This nut drives an aluminium stage carriage in vacuum from a stainless lead screw, 6 mm in diameter with 0.5 mm pitch, at up to 600 rpm and 28 N. It sits in a 10 mm bore, 16 mm deep from its mouth to a shoulder with an 8 mm hole; outside the mouth a spring, 8.6 mm inside and 8 mm long as fitted, presses with 7 N between this nut and a loose second nut that takes up the backlash. The second nut must not turn against the first: it has a half-round tongue, 8.2 mm in diameter, that reaches through the spring to 2 mm from the mouth and fills one side of the screw. Two slides per microscope make 160 nuts a year.

Bronze is the partner for a stainless screw, because stainless on stainless would gall in vacuum. The nut is turned and tapped from bar, and its tongue is then milled.

The body is 10.05 mm in diameter and 16 mm long. It is pressed into the carriage with 0.05 mm of interference and stops at the shoulder, and the spring pushes it the same way. Its 32 turns of thread share at most 35 N (28 + 7), so wear is slow.

A half-round claw, 8.2 mm in diameter and 6 mm long, stands out of the mouth and lies against the second nut's tongue. The two overlap by 4 mm and lock the nuts against turning, yet the second can still slide as the thread wears. The claw's flat stands 0.05 mm off the centre, which lets the halves slide past each other.

The claw also centres the spring, with 0.2 mm of play all round. It ends 2 mm short of the second nut, so it cannot take the spring's place.

The part in build123d (millimetres):

```python
"""Slide nut."""

from functools import cache
from math import hypot
from build123d import *

CUT = Mode.SUBTRACT
HERE = Location()
NUT_PRESS = 0.05
PLAY = 0.05
NUT_D = 10
NUT_L = 16
CLAW_D = 8.2
CLAW_L = 6


def block(x0, x1, y0, y1, z0, z1, mode=Mode.ADD, at=HERE):
    with Locations(at * Pos((x0 + x1) / 2, (y0 + y1) / 2, (z0 + z1) / 2)):
        Box(abs(x1 - x0), abs(y1 - y0), abs(z1 - z0), mode=mode)


def outline(points, plane=Plane.XY):
    """A sketch through (u, v) or (u, v, corner radius)."""
    with BuildSketch(plane) as sketch:
        with BuildLine():
            Polyline(*[p[:2] for p in points], close=True)
        make_face()
        for r in sorted({p[2] for p in points if len(p) > 2}):
            fillet([v for v in sketch.vertices() if any(p[2:] == (r,) and hypot(v.X - p[0], v.Y - p[1]) < 1e-4 for p in points)], r)
    return sketch.sketch


def revolved(points, at=HERE, mode=Mode.ADD):
    """A profile of (radius, z) turned about z."""
    with Locations(at):
        add(Solid.revolve(outline(points, Plane.XZ).face(), 360, Axis.Z), mode=mode)


def stepped(z0, *steps, hole=0, edge=0, at=HERE):
    """A turned shape from z0 through steps of (diameter, up to z), with both ends chamfered by edge."""
    points, z = [], z0
    for d, to in steps:
        points, z = points + [(d / 2, z), (d / 2, to)], to
    if edge:
        (r0, _), (r1, _) = points[0], points[-1]
        points = [(r0 - edge, z0), (r0, z0 + edge), *points[1:-1], (r1, z - edge), (r1 - edge, z)]
    revolved([(hole / 2, z0), *points, (hole / 2, z)], at)


@cache
def make_slide_nut():
    with BuildPart() as nut:
        clawed_nut(NUT_D + NUT_PRESS, NUT_L)
    return nut.part


def clawed_nut(d, length):
    """The claws of two nuts overlap, and keep them from turning on each other."""
    stepped(-CLAW_L, (CLAW_D, 0), (d, length), hole=6, edge=0.3)
    block(-d, d, -d, PLAY, -CLAW_L, 0, CUT)


result = make_slide_nut()
```
